Ten stand side by side at 16 mm pitch and connect one valve each to shared air. Datum: x from the tube face, z from the sole, y from the mid-plane; mm.
- Through passages (x; z): exhausts 20.6–32.4; 9.6–24.4 (29.4 from x 28.1) and 47.6–63.4; 11.6–24.4. Supply 35.6–71.4; 3.6–24.4, round the second exhaust. Wiring 74.6–106.4; 9.6–24.4.
- Rods of 4.5 at (21.3, 4), (65, 31), (105, 4) clamp with 2,250 N.
- The valve's flat sole lies at z 34.5 up to x 74.5, then z 28.3; only the pad round its plug rests at z 28. Slots 2.8 × 8 at x 28 and 52 (exhaust), 34 and 46 (work), 40 (supply); pilot supply at x 70; plug at x 103.5.
- Valve screws: M3 at (21.5, +6), (58.5, −6).
- Two cartridges for 8 tube, body 12.5, at z 10 and 25; 1.2 wire U-pin at x 11.
- Circuit board 31.2 × 14.5 × 1.6, underside at z 13.8.
- Light pipe of 2 through the back at y 5.2, z 18.2.
- 1.0 MPa test; 200,000 a year.

At 200,000 a year this is a moulding, in PBT with 30% glass. The tool's halves meet at the mid-plane and core the passages from both sides, so 0.5 degrees of draft costs only 0.07 mm over each 8 mm.

The work ducts must cross the shared passages. They run in the mid-plane as 5.6 mm bores with 1.3 mm walls, which leaves 4.3 mm between the two for air to run along the stack, and 3.9 mm on each side for it to spread. Where the rod at x 21.3 passes under the lower duct, the wall thins to 0.9 mm; at 1.0 MPa that bears about 3 MPa, which is little for this plastic.

A 4 mm insert at y 6 would leave no wall. Each therefore sits in a 7.2 mm boss that bulges 1.6 mm into a hollow in the next block, with 0.15 mm of play, and so also locates the blocks.

The cartridge seat's mouth is wider, so the O-ring passes the U-pin slot freely, and a cone squeezes it behind the slot. The board slides into a groove from one side and stops at its closed end. Gasket grooves 1.2 deep surround the passages and valve slots.

The part in FreeCAD (millimetres):

```python
"""Station block."""

import math

import FreeCAD as App
import Part
from FreeCAD import Vector

LENGTH = 110
PITCH = 16
DRAFT = 0.5
EDGE_R = 0.5
M3_CLEAR = 3.4
INSERT_D, INSERT_L, TIP_ROOM = 4, 5, 0.9  # holes for knurled inserts, with room for the screw's tip
RODS = [(21.3, 4), (65, 31), (105, 4)]
ROD_HOLE = 4.8
GROOVE_W = 1.5
GROOVE_H = 1.2
LAND = 1.6
EXHAUST_A = [(19, 8), (34, 8), (34, 31), (26.5, 31), (26.5, 26), (19, 26)]
SUPPLY = [(34, 2), (73, 2), (73, 26), (65, 26), (65, 10), (46, 10), (46, 26), (34, 26)]
EXHAUST_B = [(46, 10), (65, 10), (65, 26), (46, 26)]
WIREWAY = [(73, 8), (108, 8), (108, 26), (73, 26)]
GALLERIES = [EXHAUST_A, SUPPLY, EXHAUST_B, WIREWAY]
# The line round all the galleries together
GALLERY_RIM = [(19, 8), (34, 8), (34, 2), (73, 2), (73, 8), (108, 8), (108, 26),
               (34, 26), (34, 31), (26.5, 31), (26.5, 26), (19, 26)]
ROOF = EXHAUST_B[2][1] - LAND
DECK, STEP_X, STEP_Z = 34.5, 74, 28
PORT_X, PORT_PITCH, PORT_W, PORT_L = 40, 6, 2.8, 8
PORTS = EA_X, A_X, _, B_X, EB_X = [PORT_X + k * PORT_PITCH for k in range(-2, 3)]
MOUNT_Y = 6
MOUNTS = [(21.5, MOUNT_Y), (58.5, -MOUNT_Y)]
BOSS_R, BOSS_Z, BOSS_PLAY = 3.6, 27.8, 0.15  # each insert's boss is also a spigot
PILOT_X, PILOT_D, PILOT_SEAL_D, PILOT_SEAL_H = 70, 2, 5.8, 1.15
FEED_X = 103.5
FEED_SLOT = (5.5, 8.1)
FEED_RECESS = (8.2, 10.8)
WORK = (8, 12.5, 13, 5, 18.5)
WORK_Z = (10, 25)
SEAT_L = 17.5
SEAT_STEP, SEAT_CONE = 0.3, (12.3, 13.3)  # the ring passes mouth and U-pin slot freely, and is squeezed by a cone behind them
CLIP_X = 11
CLIP_WIRE, CLIP_BITE, CLIP_MOUTH, CLIP_TAIL = 1.2, 1, 2.1, 5.5  # the legs end this far below the lower port's axis
DUCT_D, DUCT_WALL, DUCTS = 5.6, 1.3, [(B_X, 10), (A_X, 22.5)]  # cartridge to riser
STATION_CORING = [(25.5, 32, 2, 4.4), (75, 87, 2.5, 6), (89, 100.5, 2.5, 6)]
DECK_CORING, DECK_CORING_H = [(19, 23, -4.5, 2.5), (57.2, 61.2, -2.5, 4.5)], 7
FLANK_CORING, FLANK_CORING_H = [(1.5, 8.5, 16.3, 18.7), (13.5, 16.5, 16.3, 18.7), (68.8, 72.4, 28, 32)], 4
BOARD_Z, BOARD_T, BOARD = 13.8, 1.6, (74.9, 106.1, -7.75, 6.75)
RAIL, RAIL_PLAY, RAIL_L = 1.2, 0.15, 15
LAMP_Y = 5.2
LAMP_Z = 18.2
LAMP_D = 2
X_DIR = Vector(1, 0, 0)
Y_DIR = Vector(0, 1, 0)


def level(z):
    return App.Placement(Vector(0, 0, z), App.Rotation())


def side(y):
    """Sketches in (x, z); extrudes toward -y."""
    return App.Placement(Vector(0, y, 0), App.Rotation(X_DIR, 90))


def span(u0, u1, v0, v1):
    """A rectangle given by its edges."""
    return [(u0, v0), (u1, v0), (u1, v1), (u0, v1)]


def around(u0, u1, v0, v1):
    """The line of the bead that seals an opening."""
    return [(u0 - LAND, v0 - LAND), (u1 + LAND, v0 - LAND), (u1 + LAND, v1 + LAND), (u0 - LAND, v1 + LAND)]


def cell(points, grow=0, r=0, inset=0):
    """A wire round square-cornered, counterclockwise points: grown, rounded by r, then drawn in by inset."""
    corners = []
    for k, point in enumerate(points):
        here = Vector(*point, 0)
        before = (here - Vector(*points[k - 1], 0)).normalize()
        after = (Vector(*points[(k + 1) % len(points)], 0) - here).normalize()
        turn = before.cross(after).z  # 1 at outer corners, -1 at inner ones
        corner = here + (before - after) * (turn * (grow - inset))
        bend = r - turn * inset if r else 0
        corners.append((
            corner - before * bend,
            corner + (after - before) * (bend * (1 - math.sqrt(0.5))),
            corner + after * bend,
        ))
    edges = []
    for k, (start, middle, end) in enumerate(corners):
        edges.append(Part.makeLine(corners[k - 1][2], start))
        if r:
            edges.append(Part.Arc(start, middle, end).toShape())
    return Part.Wire(edges)


def drafted(plane, points, amount, grow=0, r=0, taper=DRAFT):
    """A prism on a plane that narrows away from it."""
    inset = abs(amount) * math.tan(math.radians(taper))
    start = cell(points, grow, r)
    end = cell(points, grow, r, inset).translated(Vector(0, 0, amount))
    return Part.makeLoft([start, end], True, True).transformed(plane.toMatrix())


def beads(plane, rim, loops, width):
    """The grooves along loops that share one rim."""
    depth = Vector(0, 0, -GROOVE_H)
    net = Part.Face(cell(rim, width / 2, EDGE_R + width / 2)).extrude(depth)
    islands = [Part.Face(cell(loop, -width / 2, EDGE_R)).extrude(depth) for loop in loops]
    return net.cut(islands).transformed(plane.toMatrix())


def turned(*steps):
    """A solid round z from (diameter, from, to) steps."""
    pieces = [Part.makeCylinder(d / 2, end - start, Vector(0, 0, start)) for d, start, end in steps]
    return pieces[0].multiFuse(pieces[1:])


def insert_hole():
    return turned((INSERT_D, -INSERT_L, 0), (M3_CLEAR, -INSERT_L - TIP_ROOM, 0))


def clip_reach(cartridge):
    """From a cartridge's axis to the middle of a U-pin's leg."""
    return cartridge[1] / 2 - CLIP_BITE + CLIP_WIRE / 2


VALVE_LOOPS = [around(x - PORT_W / 2, x + PORT_W / 2, -PORT_L / 2, PORT_L / 2) for x in PORTS]
VALVE_RIM = around(PORTS[0] - PORT_W / 2, PORTS[-1] + PORT_W / 2, -PORT_L / 2, PORT_L / 2)


def cartridge_seat(cartridge, z):
    seal, guide = cartridge[1] / 2, cartridge[1] / 2 + SEAT_STEP
    mouth = Part.makeCone(guide + 0.11, guide, SEAT_CONE[0], Vector(0, 0, z), X_DIR)
    squeeze = Part.makeCone(guide, seal, SEAT_CONE[1] - SEAT_CONE[0], Vector(SEAT_CONE[0], 0, z), X_DIR)
    bore = Part.makeCylinder(seal, SEAT_L - SEAT_CONE[1], Vector(SEAT_CONE[1], 0, z), X_DIR)
    return mouth.multiFuse([squeeze, bore])


def lamp_hole():
    start = WIREWAY[1][0] - LAND - 0.2
    return Part.makeCylinder((LAMP_D + 0.1) / 2, LENGTH + PITCH - start, Vector(start, LAMP_Y, LAMP_Z), X_DIR)


def clip_slot(cartridge, top, bottom):
    reach = clip_reach(cartridge) + CLIP_MOUTH / 2
    mouth = span(CLIP_X - CLIP_MOUTH / 2, CLIP_X + CLIP_MOUTH / 2, -reach, reach)
    return drafted(level(top), mouth, bottom - top)


def station_risers():
    """All that opens into a station's top."""
    floors = [DUCTS[1][1] + DUCT_D / 2 + 1, DUCTS[1][1] - DUCT_D / 2 - 0.2, ROOF - 0.5, DUCTS[0][1] - DUCT_D / 2 - 0.2, ROOF - 0.5]
    risers = []
    for x, floor in zip(PORTS, floors):
        port = span(x - PORT_W / 2, x + PORT_W / 2, -PORT_L / 2, PORT_L / 2)
        risers.append(drafted(level(DECK), port, floor - DECK, r=EDGE_R))
    risers.append(beads(level(DECK), VALVE_RIM, VALVE_LOOPS, GROOVE_W))
    for pocket in DECK_CORING:
        risers.append(drafted(level(DECK), span(*pocket), -DECK_CORING_H, r=0.8))
    pilot = turned((PILOT_SEAL_D, -PILOT_SEAL_H, 0), (PILOT_D, ROOF - 0.5 - DECK, 0))
    risers.append(pilot.translated(Vector(PILOT_X, 0, DECK)))
    for x, y in MOUNTS:
        risers.append(insert_hole().translated(Vector(x, y, DECK)))
    corner = Vector(FEED_X - FEED_RECESS[0] / 2, -FEED_RECESS[1] / 2, STEP_Z - GROOVE_H)
    risers.append(Part.makeBox(*FEED_RECESS, GROOVE_H, corner))
    slot = span(FEED_X - FEED_SLOT[0] / 2, FEED_X + FEED_SLOT[0] / 2, -FEED_SLOT[1] / 2, FEED_SLOT[1] / 2)
    risers.append(drafted(level(ROOF - 0.9), slot, STEP_Z - ROOF, taper=-DRAFT))
    risers.append(clip_slot(WORK, DECK, WORK_Z[0] - CLIP_TAIL))
    return risers


def station_ports():
    ports = []
    for z, (x, duct_z) in zip(WORK_Z, DUCTS):
        ports.append(cartridge_seat(WORK, z))
        ports.append(Part.makeCone(DUCT_D / 2, DUCT_D / 2 - 0.25, x - SEAT_L, Vector(SEAT_L, 0, duct_z), X_DIR))
    return ports


def board_groove():
    x, y, z = BOARD[0] - RAIL_PLAY, -PITCH / 2, BOARD_Z + BOARD_T / 2
    wide = BOARD_T / 2 + 2 * RAIL_PLAY
    narrow = wide - RAIL_L * math.tan(math.radians(DRAFT))
    profile = Part.makePolygon([
        Vector(x, y, z - wide),
        Vector(x, y + RAIL_L, z - narrow),
        Vector(x, y + RAIL_L, z + narrow),
        Vector(x, y, z + wide),
        Vector(x, y, z - wide),
    ])
    return Part.Face(profile).extrude(Vector(BOARD[1] - BOARD[0] + 2 * RAIL_PLAY, 0, 0))


half = PITCH / 2
lean = half * math.tan(math.radians(DRAFT))

# The back, the step's face and the underside are drafted from the mid-plane; the tube face and the top aren't
sections = []
for y, d in ((0, 0), (-half, lean)):
    sections.append(Part.makePolygon([
        Vector(0, y, d),
        Vector(LENGTH - d, y, d),
        Vector(LENGTH - d, y, STEP_Z),
        Vector(STEP_X - d, y, STEP_Z),
        Vector(STEP_X - d, y, DECK),
        Vector(0, y, DECK),
        Vector(0, y, d),
    ]))
block = Part.makeLoft(sections, True, True)

hollows = [drafted(side(-half), gallery, -half, grow=-LAND, r=0.8) for gallery in GALLERIES]
for window in STATION_CORING:
    hollows.append(drafted(side(-half), span(*window), -half, r=0.8))
for x, z in RODS:
    rod_r = ROD_HOLE / 2 + 0.05
    hollows.append(Part.makeCone(rod_r, rod_r - lean, half, Vector(x, -half, z), Y_DIR))
for pocket in FLANK_CORING:
    hollows.append(drafted(side(-half), span(*pocket), -FLANK_CORING_H, r=0.8))
block = block.cut(hollows)

# The work ducts and their risers cross the galleries in the mid-plane; air passes on both sides of them,
# and the lower one ties the supply gallery's floor
for x, foot in ((B_X, SUPPLY[0][1]), (A_X, DUCTS[1][1] - DUCT_D / 2 - DUCT_WALL - 0.3)):
    wall = span(x - PORT_W, x + PORT_W, foot, DECK - 2)
    block = block.fuse(drafted(side(0), wall, PORT_L / 2 + DUCT_WALL, r=0.8))
block = block.fuse(block.mirror(Vector(0, 0, 0), Y_DIR)).removeSplitter()
for x, z in DUCTS:
    block = block.fuse(Part.makeCylinder(DUCT_D / 2 + DUCT_WALL, x - SEAT_L, Vector(SEAT_L, 0, z), X_DIR))
block = block.cut(Part.makeCylinder(ROD_HOLE / 2 - 0.05, PITCH, Vector(RODS[0][0], -half, RODS[0][1]), Y_DIR))

# Rails for the board, their groove shut at the far end
rail_z, rail_h = BOARD_Z + BOARD_T / 2, BOARD_T + 2 * RAIL + 0.6
for x in (BOARD[0] - 0.3, BOARD[1] + 0.3):
    rail = span(x - RAIL, x + RAIL, rail_z - rail_h / 2, rail_z + rail_h / 2)
    for amount in (half, -half):
        block = block.fuse(drafted(side(0), rail, amount))
block = block.cut(board_groove())

for x, y in MOUNTS:
    block = block.fuse(Part.makeCylinder(BOSS_R, DECK - BOSS_Z, Vector(x, y, BOSS_Z)))
    socket = Vector(x, y - PITCH * y / MOUNT_Y, BOSS_Z - BOSS_PLAY)
    block = block.cut(Part.makeCylinder(BOSS_R + BOSS_PLAY, DECK, socket))
block = block.removeSplitter()

block = block.cut(beads(side(-half), GALLERY_RIM, GALLERIES, GROOVE_W))
for hollow in station_ports() + station_risers() + [lamp_hole()]:
    block = block.cut(hollow)

result = block.removeSplitter()
Part.show(result)
```
